This is the outside of a power cable's server end: the part that enters the inlet, that the hand holds, and that anchors the cable. Distances are from its front face.

- The standard nose for a C14 inlet is 23 × 15.8 mm, 18 mm long, with 5.8 mm bevels on the upper corners.
- Pins of 2 × 4 mm enter 7 mm either side of the centre and 2 mm below it, and, for earth, on the centre line 2 mm above.
- A hard insert with the contacts lies from 1.4 to 23.5 mm, with two ribs behind it up to 27.5 mm. It is 21 mm wide and reaches from 6.9 mm below the centre to 6.1 mm above.
- The cable's PVC sheath, 6.5 mm across, begins at 34 mm.
- Pulls: 60 N on the cable, and up to 50 N by hand to unplug. The cable is also bent sideways often.
- Space: 32 × 24 mm across, 77 mm long.
- The press has no side movements; output is 1,000,000 a year.

Soft, flame-retardant PVC moulded over the insert and cable gives nose, grip and bend relief in one shot, and it bonds to the sheath. The nose takes the standard's sizes, which leaves about 1 mm of PVC round the insert. Three loose blades, drawn out by hand after moulding, form the pin entries.

Behind the nose a flange 27.5 mm wide gives the fingers something to push on. The grip then narrows to 19 mm and swells again to a rear flange 21 mm wide and 15.8 mm high, which they pull against. Six ribs, 0.3 mm high, cross the waist above and below. The outside is free of undercuts from the parting line at the cable's axis.

The relief runs from 42.5 to 67.5 mm and tapers from 13.5 to 11.8 mm. Its five rows of slots alternate by a quarter turn and leave 1 mm over the sheath. With 33.5 mm of sheath buried, 60 N puts 0.09 MPa on the bond.

The model, in FreeCAD:

```python
"""Connector body."""

import FreeCAD as App
import Part
from FreeCAD import Vector
from math import cos, radians, sin, tan

POLE_PITCH, EARTH_OFFSET = 14, 4
NOSE_W, NOSE_H, NOSE_L, NOSE_BEVEL, NOSE_R = 23, 15.8, 18, 5.8, 3
SLOT_W, SLOT_H, SLOT_LEAD = 2.5, 4.8, 0.4
POWER = [(side * POLE_PITCH / 2, -EARTH_OFFSET / 2) for side in (1, -1)]
EARTH = (0, EARTH_OFFSET / 2)
POLES = [*POWER, EARTH]
DRAFT, CORE_DRAFT = 1, 0.5
CORD_D = 6.5
CORE_D, CORE_LAY = 2.35, 1.55
SHEATH_X = 34  # where the sheath begins, well inside the grip
EARTH_BOW = (3.4, 3)  # y, z of the crest of the earth core's slack, which makes it the last to go taut
STUB_L = 68
RELIEF_ROOT_D, RELIEF_TIP_D, RELIEF_R = 13.5, 11.8, 1.5
SLEEVE_D = 8.5  # the floor of the notches
NOTCH_W, NOTCH_ROWS, NOTCH_PAST = 2.1, 5, 1.5
NOSE_EDGE_R, FACE_R = 0.8, 0.4
FLANGE_W, FLANGE_H, FLANGE_R, FLANGE_END = 27.5, 16.3, 2.8, 25
WAIST = [(FLANGE_END, FLANGE_W, FLANGE_H), (26.5, 24.5, 15), (29, 21.2, 13.5), (32.5, 19, 12.7), (36, 19, 13.3), (39, 20.2, 14.9), (40.5, 21, 15.8)]  # x, width, height
GRIP_END, GRIP_EDGE_R = 42.5, 1.2
FLANGE_FIELD_W, FLANGE_FIELD_END = 18, 24
RIB_X, RIB_PITCH, RIB_R, RIB_H, RIB_LENGTHS = 28, 1.4, 0.45, 0.3, (12.5, 12, 11.5, 11, 10.5, 9.5)
CONNECTOR_L, CONNECTOR_NOTCH_X, CONNECTOR_NOTCH_PITCH = 67.5, 48.8, 3.75
SHROUD_W = 27.5
SHROUD_H = 20
STRIP_T, BEND_R, FLOOR_Z = 0.6, 1.2, -3.5
CHANNEL_X = 14
FOLD_R = BEND_R + STRIP_T / 2
HOUSING_X, HOUSING_END, FRONT_WALL, SEAT_L = 1.4, 22.4, 1.2, 0.3
HOUSING_W, HOUSING_Z0, HOUSING_Z1, HOUSING_R, KEEL_R = 21, -6.9, 2.1, 1, 2.4  # at the rear
TOWER_W, TOWER_Z, ARCH_W, ARCH_Z = 8, 6.1, 6, -3
CHAMBER_W, PLAY = 4.4, 0.15  # at the front
CAP_T, BUNG_L = 1.1, 1.6
KEY_W, KEY_T, KEY_L, KEY_Z = 4, 1.2, 4, 0.3
SEAL_W, SEAL_Z = 2.1, -2.5  # a saddle squeezes each core by a tenth, against the melt
CHAMBER_X, STEP_X = HOUSING_X + FRONT_WALL, CHANNEL_X - PLAY
BUNG_X, CAP_END = HOUSING_END - BUNG_L, HOUSING_END + CAP_T


def outline(corners):
    """A closed wire through the corners, each a point and the radius that rounds it."""
    bends = []
    for k, (point, radius) in enumerate(corners):
        before = (corners[k - 1][0] - point).normalize()
        after = (corners[(k + 1) % len(corners)][0] - point).normalize()
        if radius:
            half = before.getAngle(after) / 2
            reach = radius / tan(half)
            middle = point + (before + after).normalize() * (radius / sin(half) - radius)
            bends.append((point + before * reach, middle, point + after * reach))
        else:
            bends.append((point, None, point))
    edges = []
    for k, (start, middle, end) in enumerate(bends):
        if middle is not None:
            edges.append(Part.Arc(start, middle, end).toShape())
        edges.append(Part.makeLine(end, bends[(k + 1) % len(bends)][0]))
    return Part.Wire(edges)


def section(x, side):
    """The outline at x whose right side has the corners (y, z, radius); the left side mirrors it."""
    corners = [*side, *[(-y, z, radius) for y, z, radius in reversed(side)]]
    return outline([(Vector(x, y, z), radius) for y, z, radius in corners])


def drafted(foot, start, end, draft):
    """A length of the section foot, which lies at start; its sides lean in by draft from start to end."""
    head = foot.makeOffset2D(-abs(end - start) * tan(radians(draft)), 2).Wires[0]
    return Part.makeLoft([foot, head.translated(Vector(end - start, 0, 0))], True, True)


def keyed(width, height, bevel, corner_r, edge_r, draft):
    """The IEC outline: two bevels above, two round corners below; its sides lean in from the middle by draft."""
    w, h, lean = width / 2, height / 2, tan(radians(draft))
    return section(0, [
        (w - h * lean, -h, corner_r),
        (w, 0, 0),
        (w - (h - bevel) * lean, h - bevel, edge_r),
        (w - bevel, h, edge_r),
    ])


def grip_section(x, width, height):
    """A rounded rectangle whose sides lean in from the parting line."""
    w, h = width / 2, height / 2
    top = w - h * tan(radians(2 * DRAFT))
    return section(x, [(top, -h, FLANGE_R), (w, 0, 0), (top, h, FLANGE_R)])


def slab(width, height, start, end, rim_x, radius):
    """A length of the grip's section, rounded at the end rim_x; its end faces lean in from the parting line."""
    lean = SHROUD_H * tan(radians(DRAFT))
    profile = [(start, 0), (end, 0), (end - lean, SHROUD_H), (start + lean, SHROUD_H), (start, 0)]
    wedge = Part.Face(Part.makePolygon([Vector(x, -SHROUD_W, z) for x, z in profile])).extrude(
        Vector(0, 2 * SHROUD_W, 0)
    )
    half = Part.Face(grip_section(start, width, height)).extrude(Vector(end - start, 0, 0)).common(wedge)
    near = Vector(rim_x, 0, height / 4)
    rim = min(half.Faces, key=lambda face: face.CenterOfMass.distanceToPoint(near))
    half = half.makeFillet(radius, [edge for edge in rim.Edges if edge.CenterOfMass.z > 0.1])
    return half.fuse(half.mirror(Vector(0, 0, 0), Vector(0, 0, 1)))


def relief(start, end, notch_x, pitch):
    """A tapered sleeve; each row has two opposite notches, a quarter turn from those of the next."""
    depth = RELIEF_ROOT_D / 2
    lean = depth * tan(radians(DRAFT))
    floor = Part.makeCylinder(SLEEVE_D / 2, end - start, Vector(start, 0, 0), Vector(1, 0, 0))
    notches = []
    for row in range(NOTCH_ROWS):
        for up in (1, -1):
            side, past = (up, 0) if row % 2 else (-up, NOTCH_PAST)
            x, y = notch_x + row * pitch, side * (depth - past)
            wires = []
            for z, grow in ((0, 0), (up * depth, lean)):
                w, h = NOTCH_W / 2 + grow, depth + grow
                wires.append(Part.makePolygon([
                    Vector(x - w, y - h, z),
                    Vector(x + w, y - h, z),
                    Vector(x + w, y + h, z),
                    Vector(x - w, y + h, z),
                    Vector(x - w, y - h, z),
                ]))
            notches.append(Part.makeLoft(wires, True, True).cut(floor))

    tip_x = end - RELIEF_TIP_D / 2 * tan(radians(4 * DRAFT))
    half = outline([
        (Vector(start - 1, 0, 0), 0),
        (Vector(end, 0, 0), 0),
        (Vector(tip_x, RELIEF_TIP_D / 2, 0), RELIEF_R),
        (Vector(start - 1, RELIEF_ROOT_D / 2, 0), 0),
    ])
    sleeve = Part.Face(half).revolve(Vector(0, 0, 0), Vector(1, 0, 0), 360)
    return sleeve.cut(notches)


def cord_end(terminals, start_x, end_x):
    """One end of the sheath, and the cores that fan out from it to the terminals (y, z); earth takes a bow on its way."""
    along = Vector(1, 0, 0)
    sheath = Part.makeCylinder(CORD_D / 2, end_x - SHEATH_X, Vector(SHEATH_X, 0, 0), along)
    bows = ([], [], [Vector((start_x + SHEATH_X) / 2, *EARTH_BOW)])
    cores = []
    for at, angle, bow in zip(terminals, (-30, 210, 90), bows):
        stops = [
            Vector(start_x, *at),
            *bow,
            Vector(SHEATH_X, CORE_LAY * cos(radians(angle)), CORE_LAY * sin(radians(angle))),
        ]
        arcs = []
        for here, there in zip(stops, stops[1:]):
            # Two equal arcs that leave and arrive along the cord
            middle = (here + there) * 0.5
            chord = middle - here
            way = along + chord * (1 / chord.Length)
            turn = here + way * (chord.Length / way.dot(way))
            arcs.append(Part.Arc(here, turn, middle).toShape())
            arcs.append(Part.Arc(middle, here + there - turn, there).toShape())
        circle = Part.Wire([Part.makeCircle(CORE_D / 2, stops[0], along)])
        cores.append(Part.Wire(arcs).makePipeShell([circle], True, False))
    return sheath.fuse(cores)


def saddle():
    """A slot that is open below, so that the cap is set down on a core after crimping."""
    r, bottom = SEAL_W / 2, SEAL_Z - SLOT_H
    left, right = Vector(BUNG_X, -r, SEAL_Z), Vector(BUNG_X, r, SEAL_Z)
    arch = Part.Arc(right, Vector(BUNG_X, 0, SEAL_Z + r), left).toShape()
    legs = Part.makePolygon([left, Vector(BUNG_X, -r, bottom), Vector(BUNG_X, r, bottom), right])
    return Part.Face(Part.Wire([arch, *legs.Edges])).extrude(Vector(CAP_END - BUNG_X, 0, 0))


def squeezed_core():
    """A core as it is squeezed between the cap's saddle and the chamber's floor."""
    front, rear = ((HOUSING_END - start) * tan(radians(CORE_DRAFT)) for start in (CHAMBER_X, STEP_X))
    floor, roof = FLOOR_Z - rear, SLOT_H / 2 + front
    w = CHAMBER_W / 2 + front
    chamber = Part.Face(
        section(BUNG_X, [(w, floor, FOLD_R + STRIP_T / 2 + rear), (w, roof, 0)])
    ).extrude(Vector(CAP_END - BUNG_X, 0, 0))
    return saddle().common(chamber)


def connector_cord(end_x=STUB_L):
    end = cord_end([(y, z + SEAL_Z) for y, z in POLES], CAP_END, end_x)
    core = squeezed_core()
    return end.fuse([core.translated(Vector(0, y, z)) for y, z in POLES])


def housing_outline():
    """Three tubes that share their inner walls: earth's above, and an arch between the two live ones."""
    return section(HOUSING_END, [
        (ARCH_W / 2, ARCH_Z, HOUSING_R),
        (ARCH_W / 2, HOUSING_Z0, KEEL_R),
        (HOUSING_W / 2, HOUSING_Z0, KEEL_R),
        (HOUSING_W / 2, HOUSING_Z1, HOUSING_R),
        (TOWER_W / 2, HOUSING_Z1, HOUSING_R),
        (TOWER_W / 2, TOWER_Z, HOUSING_R),
    ])


def housing_outside():
    return drafted(housing_outline(), HOUSING_END, HOUSING_X, CORE_DRAFT)


def connector_slots():
    """IEC 60320 C13 entries. Each narrows towards a seat in the housing's face."""
    wires = []
    for x, margin in ((0, SLOT_LEAD), (HOUSING_X, SEAT_L)):
        w, h = SLOT_W / 2 + margin, SLOT_H / 2 + margin
        wires.append(section(x, [(w, -h, 0), (w, h, 0)]))
    slot = Part.makeLoft(wires, True, True)
    return Part.makeCompound([slot.translated(Vector(0, y, z)) for y, z in POLES])


def make_rear_cap():
    cap = Part.Face(housing_outline()).extrude(Vector(CAP_T, 0, 0))
    # Two short ribs key it into the grip
    key_section = section(CAP_END, [(KEY_W / 2, -KEY_T / 2, KEY_T / 3), (KEY_W / 2, KEY_T / 2, KEY_T / 3)])
    key = drafted(key_section, CAP_END, CAP_END + KEY_L, DRAFT)
    cap = cap.fuse([key.translated(Vector(0, side * POLE_PITCH / 2, KEY_Z)) for side in (1, -1)])
    return cap.cut([saddle().translated(Vector(0, y, z)) for y, z in POLES])


def connector_outside():
    nose = Part.Face(keyed(NOSE_W, NOSE_H, NOSE_BEVEL, NOSE_R, NOSE_EDGE_R, CORE_DRAFT)).extrude(
        Vector(NOSE_L + 1, 0, 0)
    )
    nose = nose.makeFillet(FACE_R, [edge for edge in nose.Edges if edge.CenterOfMass.x < 0.01])
    waist = Part.makeLoft(
        [grip_section(x, width, height) for x, width, height in WAIST], True, False, False, 8
    )
    # Finger flange and rear flange
    waist_end, rear_w, rear_h = WAIST[-1]
    gap = Part.makeBox(
        waist_end - FLANGE_END, 2 * FLANGE_W, 2 * FLANGE_H, Vector(FLANGE_END, -FLANGE_W, -FLANGE_H)
    )
    connector = (
        slab(FLANGE_W, FLANGE_H, NOSE_L, FLANGE_END + 1, NOSE_L, FACE_R)
        .fuse(slab(rear_w, rear_h, waist_end - 1, GRIP_END, GRIP_END, GRIP_EDGE_R))
        .cut(gap)
        .fuse(waist)
    )
    # Grip ribs on top, and the same underneath
    ribs = []
    for k, length in enumerate(RIB_LENGTHS):
        x = RIB_X + k * RIB_PITCH
        upright = Part.makeLine(Vector(x, 0, 0), Vector(x, 0, SHROUD_H))
        top = upright.common(waist).Edges[0].Length
        for up in (1, -1):
            foot = Vector(x, -length / 2, up * (top + RIB_H - RIB_R))
            ribs.append(Part.makeCylinder(RIB_R, length, foot, Vector(0, 1, 0)))
    connector = connector.fuse(ribs)
    # Label field, level with the nose
    field = Part.makeBox(
        FLANGE_FIELD_END, FLANGE_FIELD_W, 1, Vector(0, -FLANGE_FIELD_W / 2, NOSE_H / 2)
    )
    return (
        connector.cut(field)
        .fuse(nose)
        .fuse(relief(GRIP_END, CONNECTOR_L, CONNECTOR_NOTCH_X, CONNECTOR_NOTCH_PITCH))
        .removeSplitter()
    )


body = connector_outside()
for room in (connector_slots(), housing_outside(), make_rear_cap(), connector_cord()):
    body = body.cut(room)

result = body.removeSplitter()
Part.show(result)
```
